In a gripper's linear guide, a row of crossed rollers runs between each side of the jaws and one of these. The same piece must serve front and rear. Datum: middle of the running face at its lower edge, x along the travel, y away from the jaws, z up.
- Rollers: 3 mm across, 2.8 long, axes alternately at 45° either way, centred on the line y -0.3, z 2.3. Their cages run between x 6.3 and 31.7 on both sides of the middle. Worst roller: 540 N.
- Pocket in a soft steel rail: 64.2 long, roof at z 5.3, back wall at y 7.4 in front and 7.6 at the rear, where set screws take up the play, corners R2.1.
- M3 screws come through the roof at x ±11 and ±29, y 4.7. Set screws may press on the back at the same x, z 2.3.
- Screw heads, 5.5 across, stand at (±23, 6.4) and are reached from below.
- Greased, indoors, 0 to 40 °C.
- 3,000 a year.

A roller pressing with 540 N on a line of about 2.3 mm gives some 2.4 GPa, so the race needs hardened bearing steel. The strip is milled from 100Cr6, 64 x 7.4 x 5.3 mm. Only the vee groove is induction hardened, then ground together with the seat and back.

The groove runs out at both ends, so a wheel can pass straight through. A relief 0.4 mm wide at the root gives the wheel's edge room. The groove's flanks stand at 45° and touch the rollers without play at the nominal position.

Four M3 threads go through the strip, 1.2 mm behind the groove's root, in metal that stays soft. Two notches of 3.1 mm radius clear the screw heads and are open to the back. The back corners are chamfered 2.2 mm, more than the pocket's R2.1, so the whole back can lie on the wall. The piece is symmetrical end to end, and a half turn makes the front strip a rear one.

CAD program (CadQuery, mm):

```python
"""Race strip."""

from math import sqrt
import cadquery as cq

JAW_Y = 12
RAIL_Z = 28
ROOF_Z = 5.3  # the pocket's roof over the rail's underside, and the strip's height
RAIL_SCREW_X = 23
SCREW_Y = 13
ROLLER_D = 3
RACE_GAP, RACE_Z = 0.6, 30.3
RACE_Y = (JAW_Y + RACE_GAP) / 2
VEE = ROLLER_D / 2 * sqrt(2)  # from the rollers' line to the root of a groove: no play
RELIEF_W, RELIEF_DEEP = 0.4, 0.2  # for the wheel, at the root
STRIP_L, STRIP_W, STRIP_NOTCH_R = 64, 7.4, 3.1
STRIP_Y = RACE_Y + RACE_GAP / 2
STRIP_SCREW = 3
STRIP_SCREW_Y = 11.3
STRIP_SCREWS_X = (-29, -11, 11, 29)  # at the ends of each roller row; a preload screw stands behind each
POCKET_R = 2.1
STRIP_CORNER = POCKET_R + 0.1  # clear of the pocket's round corners, so that the whole back lies on the wall


def vee():
    """A race seen along the rollers' line: the root, with its relief, lies toward +x."""
    half = RELIEF_W / 2
    return [
        (0, -VEE),
        (VEE - half, -half),
        (VEE + RELIEF_DEEP, -half),
        (VEE + RELIEF_DEEP, half),
        (VEE - half, half),
        (0, VEE),
    ]


def strip_blank(width=STRIP_W):
    """The race strip, notched round the heads of the rail's screws."""
    blank = (
        cq.Workplane("XY")
        .box(STRIP_L, width, ROOF_Z, centered=(True, False, False))
        .edges("|Z and >Y")
        .chamfer(STRIP_CORNER)
    )
    notch = (
        cq.Workplane("XY")
        .moveTo(-STRIP_NOTCH_R, STRIP_W)
        .lineTo(-STRIP_NOTCH_R, 0)
        .threePointArc((0, -STRIP_NOTCH_R), (STRIP_NOTCH_R, 0))
        .lineTo(STRIP_NOTCH_R, STRIP_W)
        .close()
        .extrude(ROOF_Z)
    )
    for i in (-1, 1):
        blank = blank.cut(notch.translate((i * RAIL_SCREW_X, SCREW_Y - STRIP_Y, 0)))
    return blank


groove = (
    cq.Workplane("YZ", origin=(0, -RACE_GAP / 2, RACE_Z - RAIL_Z))
    .polyline(vee())
    .close()
    .extrude(STRIP_L / 2, both=True)
)
strip = (
    strip_blank()
    .cut(groove)
    .faces(">Z")
    .workplane(origin=(0, 0, ROOF_Z))
    .pushPoints([(x, STRIP_SCREW_Y - STRIP_Y) for x in STRIP_SCREWS_X])
    .hole(STRIP_SCREW)
)

result = strip
```
